Behind a hatch in a street sweeper's nose, a pocket holds the charging socket and carries the hatch. From the centre of the hatch opening, 198 mm wide and 146 mm high, the socket needs a 50.5 mm hole 5 mm below, with a flat fixing face for its 72 mm flange about 60 mm behind the nose; the hatch turns on two 4 mm pins, 13 mm behind the nose and 56 mm up, whose lugs are centred 70 mm either side, and it must fall shut against a stop. The pocket sits against the inside of the plastic front wall, which bows gently with radii of 5 to 5.5 m; hirers' staff plug in daily, in rain and sun, and 200 are needed a year.

Pocket, hinge and stop in one piece need ribs, which vacuum forming can't give, so this small part earns an injection mould. ASA keeps its strength in sunlight.

The pocket reaches 62 mm behind the nose and has 3 mm walls. Its sides taper 1.5° so that it leaves the mould, and the same taper makes the bottom fall toward the opening, so most rain runs out. A flange of about the same thickness follows the bow of the front wall, which gives an even face to bond, about 6.5 mm wide at the sides and top and 4.5 mm below.

Two 3 mm ribs stand 73 mm either side of centre, just outside the hatch's lugs, and hold the pins. Their holes are 3.95 mm, for a press fit, and are drilled in a jig. Moulding them would need side cores.

A third rib in the middle stops the hatch near its lower edge. All ribs thin toward their tips, and their roots are rounded by 0.8 mm. The stop rib's upper edge meets the back wall 2 mm below the socket's flange. If it met the wall right at the flange's edge, its rounding would keep the flange about 0.3 mm off its face.

The model, in build123d:

```python
"""Charge well. The pocket behind the hatch, with its hinge ribs and the stop that the hatch falls on

x runs across from the middle, y back from the nose, z up from the road; the centre of the hatch opening is at z = 794.
"""

from functools import cache
from math import acos, atan2, cos, degrees, hypot, radians, sin, sqrt, tan
from build123d import *

SIDES = (1, -1)
RIGHT = (1, 0, 0)
BACK = (0, 1, 0)
UP = (0, 0, 1)
HALF = 500
EAVE = 1254  # top of the frame
WALL = 4.5
SIDE_DRAFT = 2
CROWN_R, CORNER_R = 5000, 150
BELLY_Z, BELLY_R = 720, 5500  # the front bows out most at this height
CHIN_Z = 382
HATCH_W = 198
HATCH_Z = (721, 867)
HATCH_PIVOT = (13, 850)
POST = 40
POST_Y = (245, 1555)
CHARGE_Z = sum(HATCH_Z) / 2 - 5
PLANES = {"x": (Plane.YZ, RIGHT), "y": (Plane.XZ, BACK), "z": (Plane.XY, UP)}
CUT, KEEP = Mode.SUBTRACT, Mode.INTERSECT


def polar(r, angle, centre=(0, 0)):
    return (centre[0] + r * cos(radians(angle)), centre[1] + r * sin(radians(angle)))


def outline(points):
    """A polygon; a third number rounds that corner."""
    with BuildSketch() as sketch:
        Polygon(*(p[:2] for p in points), align=None)
        for r in {p[2] for p in points if len(p) > 2 and p[2]}:
            fillet([v for v in sketch.vertices() if any(p[2:] == (r,) and hypot(v.X - p[0], v.Y - p[1]) < 1e-4 for p in points)], r)
    return sketch.sketch


def oblong(w, h, r=0, centre=(0, 0)):
    with BuildSketch() as sketch:
        with Locations(centre):
            if 2 * r >= min(w, h):
                SlotOverall(max(w, h), min(w, h), rotation=90 * (h > w))
            elif r:
                RectangleRounded(w, h, r)
            else:
                Rectangle(w, h)
    return sketch.sketch


def around(circles):
    """The outline that a cord takes round circles (a, b, radius), listed anticlockwise."""
    leave = [degrees(atan2(b[1] - a[1], b[0] - a[0]) - acos((a[2] - b[2]) / hypot(b[0] - a[0], b[1] - a[1]))) for a, b in zip(circles, [*circles[1:], circles[0]])]
    with BuildSketch() as sketch:
        with BuildLine():
            for k, c in enumerate(circles):
                after = circles[(k + 1) % len(circles)]
                if c[2]:
                    CenterArc(c[:2], c[2], leave[k - 1], (leave[k] - leave[k - 1]) % 360)
                Line(polar(c[2], leave[k], c), polar(after[2], leave[k], after))
        make_face()
    return sketch.sketch


def laid(axis, at, sketch):
    """A sketch square to an axis; its two coordinates are the other two of x, y, z."""
    plane, way = PLANES[axis]
    return Pos(Vector(way) * at) * (plane * sketch)


def slab(axis, sketch, span, mode=Mode.ADD):
    """Extrudes a sketch along an axis, from one end of the span to the other."""
    extrude(laid(axis, min(span), sketch), max(span) - min(span), dir=PLANES[axis][1], mode=mode)


def pegs(axis, spots, d, span, mode=Mode.ADD):
    plane, way = PLANES[axis]
    with Locations(*(Pos(Vector(way) * (sum(span) / 2)) * plane.location * Pos(*spot) for spot in spots)):
        Cylinder(d / 2, abs(span[1] - span[0]), mode=mode)


def holes(axis, spots, d, span):
    pegs(axis, spots, d, span, CUT)


def creases(part):
    """The edges where two faces meet at an angle."""
    normals = {}
    for face in part.faces():
        for edge in face.edges():
            normals.setdefault(edge, []).append(face.normal_at(edge @ 0.5))
    return [edge for edge, pair in normals.items() if pair[0].get_angle(pair[-1]) > 5]


SHELL_END = POST_Y[0] - POST / 2 - 1


def belly(z):
    return (z - BELLY_Z) ** 2 / (2 * BELLY_R)


def corner_centre(front, half, draft):
    """Of the arc between the crowned front and a flank that is half wide at the shell's end."""
    slope = tan(radians(draft))
    x0 = half - CORNER_R / cos(radians(draft)) + (front + CROWN_R - SHELL_END) * slope
    back = (x0 * slope + sqrt((1 + slope**2) * (CROWN_R - CORNER_R) ** 2 - x0**2)) / (1 + slope**2)
    return x0 - back * slope, front + CROWN_R - back


def plan(front, t, half=HALF, draft=SIDE_DRAFT, end=SHELL_END + 30, end_r=0):
    """A level section of the body, t inside its surface: crowned front, round corners, straight flanks."""
    centre = corner_centre(front, half, draft)
    start = degrees(atan2(centre[1] - front - CROWN_R, centre[0]))
    a, m, b = (polar(CORNER_R - t, angle, centre) for angle in (start, (start - draft) / 2, -draft))
    c = (b[0] + (end - t - b[1]) * tan(radians(draft)), end - t)
    with BuildSketch() as sketch:
        with BuildLine():
            ThreePointArc((-a[0], a[1]), (0, front + t), a)
            for s in SIDES:
                ThreePointArc(*((s * x, y) for x, y in (a, m, b)))
            Polyline(b, c, (-c[0], c[1]), (-b[0], b[1]))
        make_face()
        if end_r:
            fillet(sketch.vertices().group_by(Axis.Y)[-1], end_r - t)
    return sketch.sketch


@cache
def front_blank(t):
    """The front's smooth body, t inside its surface; it runs past the trim lines."""
    with BuildPart() as body:
        loft([laid("z", z, plan(belly(z), t)) for z in (CHIN_Z - 40, (CHIN_Z + EAVE) / 2, EAVE + 40)])
    return body.part


HATCH_FACES = (1.5, 4.5)
WELL_RIB = 73
WELL_DEPTH = 62
WELL_ROOT_R, WELL_MOUTH_R, RIB_ROOT_R = 1.5, 3, 0.8


def drafted_rib(x, profile, root, tip, t):
    """A rib of this side view, t thick at its root and tapering toward its tip along y."""
    with BuildPart() as rib:
        slab("x", profile, (x - t, x + t))
        slab("z", outline([(x + s * (t / 2 - abs(y - root) * tan(radians(0.6))), y) for s, y in ((1, root), (1, tip), (-1, tip), (-1, root))]), (0, EAVE), KEEP)
    return rib.part


def well_body(t):
    """The pocket as a solid, t inside its outer surface."""
    with BuildPart() as body:
        mouth = oblong(HATCH_W + 7 - 2 * t, HATCH_Z[1] - HATCH_Z[0] + 15 - 2 * t, 11 - t, (0, sum(HATCH_Z) / 2 + 4))
        extrude(laid("y", 0, mouth), WELL_DEPTH - t, dir=BACK, taper=1.5)
        fillet(body.edges().group_by(Axis.Y)[-1], 5 - t)
    return body.part


drilled = True

(y, z), floor, stop = HATCH_PIVOT, WELL_DEPTH - 3, HATCH_Z[0] + 10
outside, inside = well_body(0), well_body(3)
with BuildPart() as well:
    slab("y", oblong(HATCH_W + 20, HATCH_Z[1] - HATCH_Z[0] + 26, 16, (0, sum(HATCH_Z) / 2 + 5)), (0, 20))
    add(front_blank(WALL + 2.9), mode=CUT)
    add(outside)
    add(inside, mode=CUT)
    add(front_blank(WALL + 0.1), mode=KEEP)
    for body, r in ((outside, WELL_ROOT_R), (inside, WELL_MOUTH_R)):
        fillet([e for e in creases(well.part) if body.shell().distance_to(e @ 0.5) < 0.01], r)
    for s in SIDES:
        add(drafted_rib(s * WELL_RIB, around([(y, z, 5.5), (floor, z - 12, 0), (floor, z + 12, 0)]), floor, y - 6, 3))
    add(drafted_rib(0, outline([(HATCH_FACES[1], stop), (HATCH_FACES[1], stop + 8), (floor, stop + 20), (floor, stop - 2)]), floor, 0, 3))  # its root stays clear of the socket's flange
    fillet([e for e in creases(well.part) if abs(e.center().Y - floor) < 0.01], RIB_ROOT_R)
    if drilled:
        holes("x", [HATCH_PIVOT], 3.95, (-HATCH_W, HATCH_W))
    holes("y", [(0, CHARGE_Z)], 50.5, (floor, WELL_DEPTH))

result = well.part
```
